Each outer side of a two-pole circuit breaker has a shallow round port. A slot in the port's floor opens onto the trip mechanism, so the port has to be closed.

- Port: 10.6 mm diameter, 1.3 mm deep, with a flat floor, in glass-filled nylon
- Slot in the floor: 3.2 x 7.2 mm; a moving socket passes 1.25 mm below the floor's surface, so nothing may reach into the slot
- Neighbouring devices lie flat against the side, so nothing may stand proud of it
- Keeps fingers out of the slot (IP20)
- Goes in by a straight push at the end of assembly and stays for life
- Flame retardant, as live parts lie behind it
- 2,000,000 a year

A socket moves just behind the floor, so a clip through the slot would foul it. That leaves the port's wall to hold the plug.

The plug is a disc 1.2 mm thick, so it sits 0.1 mm below the side face. Eight small ribs round its edge reach 10.9 mm across. Each crushes by up to 0.15 mm in the 10.6 mm port, which takes up the scatter of both mouldings. The disc itself is 10.64 mm, so at nominal size no gap stays open between the ribs. Scatter may open one of a few hundredths of a millimetre, which no finger can enter.

The inner edge has a 45° chamfer 0.3 mm high, which brings disc and ribs down to 10.3 mm across at the inner face. The plug therefore enters the port with 0.15 mm to spare all round, and the slope centres it before the ribs begin to crush. With a square edge, disc and ribs would be wider than the port right from the inner face, so nothing would centre the plug, and the push might tilt it or shave its ribs.

It is injection moulded in unfilled, flame-retardant PA6, whose ribs yield where a glass-filled grade would be more likely to crack. The pin gate lies in a pocket 0.5 mm deep in the inner face. Its stub therefore can't hold the plug off the floor, and the visible face stays clean.

The part in FreeCAD (millimetres):

```python
"""Side plug."""

import FreeCAD as App
import Part
from FreeCAD import Vector

PORT_D = 10.6
PLUG_T = 1.2
CRUSH_RIBS, CRUSH_D, CRUSH, GATE_SINK = 8, 0.6, 0.3, 0.5
LEAD_IN = 0.3

plug = Part.makeCylinder((PORT_D + 0.04) / 2, PLUG_T)

# ribs that crush in the port
rib = Part.makeCylinder(CRUSH_D / 2, PLUG_T, Vector((PORT_D + CRUSH - CRUSH_D) / 2, 0, 0))
ribs = [
    rib.rotated(Vector(0, 0, 0), Vector(0, 0, 1), (i + 0.5) * 360 / CRUSH_RIBS)
    for i in range(CRUSH_RIBS)
]
plug = plug.multiFuse(ribs).removeSplitter()

# 45 degree lead-in round the inner edge, across disc and ribs
inner_r = (PORT_D + CRUSH) / 2 - LEAD_IN
plug = plug.common(Part.makeCone(inner_r, inner_r + PLUG_T, PLUG_T))

plug = plug.cut(Part.makeCone(2, 1, GATE_SINK))  # gate pocket in the inner face

result = plug
Part.show(result)
```
